This part joins a vacuum robot's flange to two posts, between which a lift carriage runs. Datum: the robot's axis, x to the right, y to the back.

- Flange above: flat, 254 mm across, eight M5 threads on a 239 mm circle from 22.5°, and two 5 mm dowels at (0, ±119.5).
- Posts below: ends from x = 104 to 120 on both sides, 42 mm wide, with M6 threads at (±112, ±13) and dowels at (±112, 0).
- The ball screw's end plate hangs on two M4 screws at (-67.6, -98.3) and (-90.0, -78.3).
- The carriage rises through the middle; it reaches 107 mm from the axis in front.
- A motor in front, 119 mm out, rises to 16 mm under the flange.
- A can with a 252.4 mm bore slides over from below.
- Loads, when the drive runs on the lift's stops: 7.4 kN, up through a 12 mm strut at (-45.7, -110.4) or down through the posts.
- Room air, 80 °C bakes. 150 a year.

Posts, screw and flange must line up, so one flat ring carries all their holes. It is turned and milled from 6061, like the frame it belongs to, so both grow alike in a bake.

The thickness is 12 mm. The M6 heads must lie below the top face, because that face sits flat on the flange; their 6.5 mm counterbores leave 5.5 mm under the heads. At the upper stop the motor then stays 4 mm below the ring.

The opening is a 228 mm circle cut off straight at x = ±104. The circle clears the carriage by 7 mm in front, and the straight sides leave metal over the whole end of each post.

One flange dowel enters a round hole and the other a slot, so a small error in their distance doesn't jam the ring. The outside is 252 mm, 0.2 mm a side inside the can, with a 1 mm chamfer below that leads the can on.

CAD program (build123d, mm):

```python
"""Top ring."""

import math
from build123d import *

FLANGE_UNDER = 461
CAN_D, CAN_T = 254, 0.8
FRAME_D = CAN_D - 2 * CAN_T - 0.4
RING_BORE, RING_Z, RING_CIRCLE = 228, (449, FLANGE_UNDER), 239
POST_X = (104, 120)
POST_SCREW_Y = 13
DOWEL = (5, 16)
DOWEL_VENT = 2
SCREW_AT = (-62.5, -70)
END_PLATE_SCREWS = [(24.5, -15), (24.5, 15)]
SHAFT_PLAY = 0.02  # a shaft is so much under the bores on it
CLEARANCE = {1.6: 1.8, 2: 2.4, 3: 3.4, 4: 4.5, 5: 5.5, 6: 6.6}
COUNTERBORE = {2: 4.2, 3: 5.8, 4: 7.5, 5: 9.5, 6: 11}
SINK = {3: 4.5, 4: 4.4, 5: 6, 6: 6.5}  # the usual depth of a counterbore
HIGH = (Align.CENTER, Align.CENTER, Align.MAX)
FLIP = Rot(180, 0, 0)
CUT = Mode.SUBTRACT


def circle(d, count, start=0):
    return [(d / 2 * math.cos(a), d / 2 * math.sin(a)) for a in (math.radians(start + 360 * k / count) for k in range(count))]


def bearing_to(start, end):
    return math.degrees(math.atan2(end[1] - start[1], end[0] - start[0]))


def corners(x, y):
    return [(u * x / 2, v * y / 2) for u in (-1, 1) for v in (-1, 1)]


def above(points, z):
    """Mouths of holes, or seats of screws, on a face that looks up."""
    return [Pos(x, y, z) for x, y in points]


def below(points, z):
    return [Pos(x, y, z) * FLIP for x, y in points]


def within(frame, places):
    return [frame * place for place in places]


def turned(profile, zero=0, mode=Mode.ADD):
    """Revolves (diameter, height) about z; a third size is the radius of that corner. The height zero becomes z = 0."""
    with BuildSketch(Plane.XZ, mode=Mode.PRIVATE) as section:
        Polygon(*[(d / 2, z - zero) for d, z, *_ in profile], align=None)
        for d, z, r in (corner for corner in profile if len(corner) > 2):
            fillet(section.vertices().sort_by_distance((d / 2, z - zero))[0], r)
    revolve(section.sketch, Axis.Z, mode=mode)


def slab(outline, z0, z1, mode=Mode.ADD):
    extrude(outline.moved(Pos(0, 0, z0)), z1 - z0, dir=(0, 0, 1), mode=mode)


def slots(points, length, width, angle=0):
    with BuildSketch(mode=Mode.PRIVATE) as outline:
        with Locations(*points):
            SlotCenterToCenter(length, width, rotation=angle)
    return outline.sketch


def drill(mouths, d, depth):
    with Locations(*mouths):
        Cylinder(d / 2, depth, align=HIGH, mode=CUT)


def clear(mouths, m, depth, sink=0):
    """A screw's clearance hole, counterbored if sink is given."""
    with Locations(*mouths):
        Cylinder(CLEARANCE[m] / 2, depth, align=HIGH, mode=CUT)
        if sink:
            Cylinder(COUNTERBORE[m] / 2, sink, align=HIGH, mode=CUT)


def over_dowels(spots, depth, vented_to=0):
    """A hole and a slot from z = 0, which go over a pair of dowels whatever their distance strays. In the vacuum, both are vented."""
    d = DOWEL[0] + SHAFT_PLAY
    drill(below(spots[:1], 0), d, depth)
    slab(slots(spots[1:], 1, d, bearing_to(*spots)), 0, depth, CUT)
    if vented_to:
        drill(below(spots, 0), DOWEL_VENT, vented_to)


RING_SCREWS = circle(RING_CIRCLE, 8, 22.5)
POST_SCREWS = corners(sum(POST_X), 2 * POST_SCREW_Y)
POST_DOWELS, RING_DOWELS = circle(sum(POST_X), 2), circle(RING_CIRCLE, 2, 90)
END_PLATE = Pos(*SCREW_AT) * Rot(0, 0, bearing_to((0, 0), SCREW_AT))

thick = RING_Z[1] - RING_Z[0]
with BuildPart() as ring:
    turned([(0, 0), (FRAME_D - 2, 0), (FRAME_D, 1), (FRAME_D, thick), (0, thick)])
    with BuildSketch() as opening:
        Circle(RING_BORE / 2)
        Rectangle(2 * POST_X[0], FRAME_D, mode=Mode.INTERSECT)
        fillet(opening.vertices(), 20)
    extrude(amount=thick, mode=CUT)
    clear(below(RING_SCREWS, 0), 5, thick)
    clear(above(POST_SCREWS, thick), 6, thick, SINK[6])
    drill(below(POST_DOWELS, 0), DOWEL[0], thick)
    drill(within(END_PLATE, below(END_PLATE_SCREWS, 0)), 4, thick)
    over_dowels(RING_DOWELS, thick)

result = ring.part
```
